A sack gripper lifts with two combs of bent fingers. Each comb needs two of these bars, one 110 mm above the other, to hold its fingers in line and tie them to the swing arms. Positions are from the comb's middle.

- Fingers: eight Ø12 stainless rods at 66 mm pitch. They pass vertically through both bars and are welded in.
- Swing arms: two, with their middles at ±135.5 mm. Each has an M6 thread, 18 mm deep, that takes a screw 35 mm long, put through the bar horizontally.
- Load: 93 N on each finger, centred 63 mm in front of its upright leg.
- Fertiliser and cement dust; sacks rub along the comb.
- A bent comb is unscrewed and replaced.
- 800 a year.

Rubbing sacks would strip paint, and fertiliser would then rust the steel. The bars are therefore bare 304, like the fingers they are welded to. Flat bar of 20 × 12 mm is sawn to 490 mm and drilled in a jig, so that both bars of a comb line up.

The eight finger holes are 12.2 mm, which lets the rods slide through before welding. In a 20 mm width they leave 3.9 mm at each side. The bar ends 14 mm beyond the last finger's centre. Through 20 mm of bar, a 35 mm screw has 15 mm left for the arm's thread.

Each finger loads a bar with 93 × 63 / 110 = 53 N sideways and about 46 N downward. The two fingers outside an arm bend the bar most at its screw hole: 18 MPa sideways and 14 MPa downward, 33 MPa together.

CAD program (FreeCAD, mm):

```python
"""Finger bar. Z runs along it from the comb's middle; Y is up, along the fingers."""

import FreeCAD as App
import Part
from FreeCAD import Vector

CLEAR = {3: 3.4, 4: 4.5, 5: 5.5, 6: 6.6, 8: 9, 10: 11, 12: 13.5, 16: 17.5, 20: 22}
SWING_Y = 128
SWING_T = 15
FINGER_HOLE = 12.2
FINGERS = 8
FINGER_PITCH = 66
BAR_W = 20
BAR_T = 12
BAR_L = 490
FINGER_ZS = [FINGER_PITCH * (k - (FINGERS - 1) / 2) for k in range(FINGERS)]
SWING_ZS = [s * (SWING_Y + SWING_T / 2) for s in (1, -1)]

bar = Part.makeBox(BAR_W, BAR_T, BAR_L, Vector(-BAR_W / 2, -BAR_T / 2, -BAR_L / 2))
holes = [Part.makeCylinder(FINGER_HOLE / 2, BAR_T + 2, Vector(0, -BAR_T / 2 - 1, z), Vector(0, 1, 0))
         for z in FINGER_ZS]
holes += [Part.makeCylinder(CLEAR[6] / 2, BAR_W + 2, Vector(-BAR_W / 2 - 1, 0, z), Vector(1, 0, 0))
          for z in SWING_ZS]

result = bar.cut(holes)
Part.show(result)
```
